Chilled water and glycol leave a chiller for the customer's load through this manifold, at 3.8 L/min and up to 9 bar. It sits behind the rear panel, which has a 26 mm port hole and four 5.5 mm holes 15 mm to each side of and above and below the port's axis; a bought brass bush, 28.58 mm in diameter and 23 mm long, with the customer's 1/2 NPT thread, must be soldered in on that axis. It also takes a hose elbow (R3/8) at its inner end, a temperature probe (G1/8, 2 mm sheath reaching 25.5 mm below its seat) and a pressure transducer (G1/4, 22 mm hexagon) on top, and underneath, 70 mm from the panel, a soldered 9.53 mm relief tube; there are 30 mm free to each side of the axis, including 6 mm of lagging, and 2,000 are made a year.

Five connections on four faces suit a solid block, and brass C360 cuts cleanly, solders and resists the coolant. It is milled from bar, 42 x 42 x 98 mm, in four set-ups.

The bush sets the section. Its 28.7 mm seat leaves 6.6 mm of wall, and room in the corners for four M5 threads that hold the block to the panel. With 6 mm of lagging the block reaches 27 mm from the axis, within the 30 allowed.

An 11 mm bore runs from the bush to the G3/8 thread for the elbow. The probe stands 30 mm from the panel, just behind the bush; 10 mm of its sheath, five diameters, is in the stream. The transducer is 40 mm further on, which leaves spanner room between the two.

The relief tube has a 9.6 mm socket, 8 mm deep, opposite the transducer, with a 6 mm hole up to the bore. Threads are drilled two pitches deeper than they are tapped.

CAD program (OpenSCAD, mm):

```openscad
// Outlet block.

$fn = 96;

// threads: major diameter, pitch, tap drill
M5 = [5, 0.8, 4.2];
BUSH_SEAT = 28.7;
BUSH_L = 23;
G_3_8 = [16.662, 1.337, 19 / 32 * 25.4];  // ISO 228, like the next two; the elbow's taper seals in the thread, the other two seal on the face
G_1_4 = [13.157, 1.337, 11.8];
G_1_8 = [9.728, 0.907, 8.8];
OUTLET_HOLES = [for (z = [15, -15], x = [-15, 15]) [x, z]];
BLOCK_W = 42;
BLOCK_L = 98;
BLOCK_BORE = 11;
NEAR_PORT = 30;
FAR_PORT = 70;
PORT_DEPTH = 18;
SEAT_D = 6;
TUBE_SEAT = 9.6;
SOCKET = 8;
DRILL_POINT = tan(20) / 2;  // drilled holes end in a 140 degree point
RUN_OUT = 2;  // pitches drilled beyond each thread
eps = 0.01;

// Holes start at the origin and run along +z.
module flat_hole(d, depth) {
    translate([0, 0, -eps])
        cylinder(d = d, h = depth + eps);
}

module drilled_hole(d, depth) {
    rotate_extrude()
        polygon([
            [0, -eps],
            [d / 2, -eps],
            [d / 2, depth],
            [0, depth + DRILL_POINT * d]
        ]);
}

module tapped_hole(thread, depth) {
    drilled_hole(thread[2], depth);
    flat_hole(thread[0], depth - RUN_OUT * thread[1]);
}

difference() {
    translate([-BLOCK_W / 2, 0, -BLOCK_W / 2])
        cube([BLOCK_W, BLOCK_L, BLOCK_W]);

    // front face: bush seat, outlet screws and main bore
    rotate([-90, 0, 0]) {
        flat_hole(BUSH_SEAT, BUSH_L);
        drilled_hole(BLOCK_BORE, BLOCK_L - 16);
    }
    for (p = OUTLET_HOLES)
        translate([p[0], 0, p[1]])
            rotate([-90, 0, 0])
                tapped_hole(M5, PORT_DEPTH);

    // back face
    translate([0, BLOCK_L, 0])
        rotate([90, 0, 0])
            tapped_hole(G_3_8, PORT_DEPTH);

    // top ports
    translate([0, NEAR_PORT, BLOCK_W / 2])
        rotate([180, 0, 0])
            tapped_hole(G_1_8, 17);
    translate([0, FAR_PORT, BLOCK_W / 2])
        rotate([180, 0, 0])
            tapped_hole(G_1_4, PORT_DEPTH);

    // tube socket underneath
    translate([0, FAR_PORT, -BLOCK_W / 2]) {
        flat_hole(TUBE_SEAT, SOCKET);
        drilled_hole(SEAT_D, PORT_DEPTH);
    }
}
```
